Solder wire of 0.8 mm is driven by a knurled 17 mm wheel, and this part presses the wire against it with about 20 N while turning freely at up to 50 mm/s. It runs on a fixed pin, 4.98 mm in diameter and 18 mm long from its collar to an end screw, through two ball bearings 5 x 11 x 5 mm; the pin's axis stands 17 mm from the wheel's when no wire is in. The wire's centre runs 15.2 mm from the collar and must not wander sideways, in air that carries flux fumes; 300 are needed each year.

With 17 mm between the axes and a 17 mm wheel, the roller is also 17 mm, so the two just touch when empty and any wire is gripped. It fills the pin's 18 mm.

The bearings go one into each end, in seats of 11.03 mm, 5 mm deep; the 0.03 mm is for retaining compound. Between them the bore narrows to 9.5 mm, a shoulder that meets only the outer rings. The outer bearing's middle is 15.5 mm from the collar, almost under the wire, so the 20 N hardly tilts the roller.

A groove 1 mm wide and 0.2 mm deep keeps the wire in line: it is only 0.1 mm wider than the 0.8 mm wire on each side, where a 2 mm groove would be 0.6 mm wider and let the wire wander. It is shallower than the wire, so the wheel still bites. Under it 2.8 mm of wall remains over the bearing. I turn it from 420 stainless and passivate it against the flux; solder is far too soft to wear it quickly.

The part in CadQuery (millimetres):

```python
"""Pinch roller."""

import cadquery as cq

IDLER_COLLAR = 1.5
IDLER_W = 18
WHEEL_SEAT = 11.03
FEEDER_FACE_T = 10
WHEEL_D = 17
WIRE_OUT = 6.5


def turned(*profile):
    """A profile of (diameter, z), revolved about z."""
    return cq.Workplane("XZ").polyline([(d / 2, z) for d, z in profile]).close().revolve(360, (0, 0, 0), (0, 1, 0))


WHEEL_Z = IDLER_COLLAR - 0.2 - FEEDER_FACE_T  # rear faces of wheel and roller, from the front of the feeder's 10 mm face plate; the roller itself is drawn from z = 0 at the pin's collar


def make_pinch_roller():  # on two 685 bearings, with a shallow groove, 1 mm wide, for the 0.8 mm wire
    d, seat, wire = WHEEL_D, WHEEL_SEAT, WIRE_OUT - WHEEL_Z
    return turned((seat, 0), (d - 0.6, 0), (d, 0.3), (d, wire - 0.5), (d - 0.4, wire - 0.5), (d - 0.4, wire + 0.5), (d, wire + 0.5), (d, IDLER_W - 0.3), (d - 0.6, IDLER_W),
                  (seat, IDLER_W), (seat, IDLER_W - 5), (9.5, IDLER_W - 5), (9.5, 5), (seat, 5))


result = make_pinch_roller()
```
